We need the foot that joins a propeller guard to an airboat's deck, one on each side; 12,000 a year.

Take the aft deck screw as datum, x forward. The second screw is at x 83 on the same line. Both are 2.9 mm screws with 7 mm washers. Two guard legs of 3 mm steel rod come straight down at x 11 and x 73, 1.5 mm outboard of the screw line, and end on your part. The deck is flat ABS there, but curves up from 5.6 mm outboard of the screw line, and the transom rises from 6.4 mm aft of the datum. A cable grommet begins 9.5 mm inboard.

The boat may be lifted by the guard: 30 N over the four legs, and three times that in a jerk. The guard is painted when complete, and lives in spray.

Four points nearly in line call for a plain strip: 94 x 11 x 2 mm in DC01 steel, which welds readily to rod.

The width follows the deck. Half of 11 mm is 5.5 mm, which just stays on the flat, and the legs still land within the strip though they stand 1.5 mm off its middle. The ends reach 5.5 mm past the screws, so the aft one stops 0.9 mm short of the transom.

In a jerk each leg pulls 22.5 N, 11 mm from its screw: 250 N mm on a section modulus of 5.2 mm³ at the screw hole, or 48 MPa. At least 5 mm stays free between washer and leg for the weld.

Holes are 3.2 mm, for some play after welding, with 3.9 mm of metal to the nearest edges. At this volume a compound die pierces and blanks the strip in one stroke. R2 corners help to keep the paint on and spare the deck. The die leaves the other edges sharp and burred, where paint runs thin and rust starts, so the blanks are tumbled before welding until those edges are rounded too.

The model, in CadQuery:

```python
"""Foot strip. The origin is under its middle, 41.5 mm forward of the aft screw; z points up, and STRIP_SCREW_X counts from the boat's stern."""

import cadquery as cq

SIDES = (-1, 1)  # aft, forward
FOOT_T = 2
FOOT_R = 2
STRIP_W = 11
STRIP_SCREW_X = (30, 113)
STRIP_END = 5.5
STRIP_HOLES = [(s * (STRIP_SCREW_X[1] - STRIP_SCREW_X[0]) / 2, 0, 3.2) for s in SIDES]
STRIP_L = 2 * (STRIP_HOLES[1][0] + STRIP_END)

plate = (
    cq.Workplane("XY")
    .rect(STRIP_L, STRIP_W)
    .extrude(FOOT_T)
    .edges("|Z")
    .fillet(FOOT_R)
)
for x, y, d in STRIP_HOLES:
    plate = plate.cut(cq.Workplane("XY").center(x, y).circle(d / 2).extrude(FOOT_T))

result = plate
```
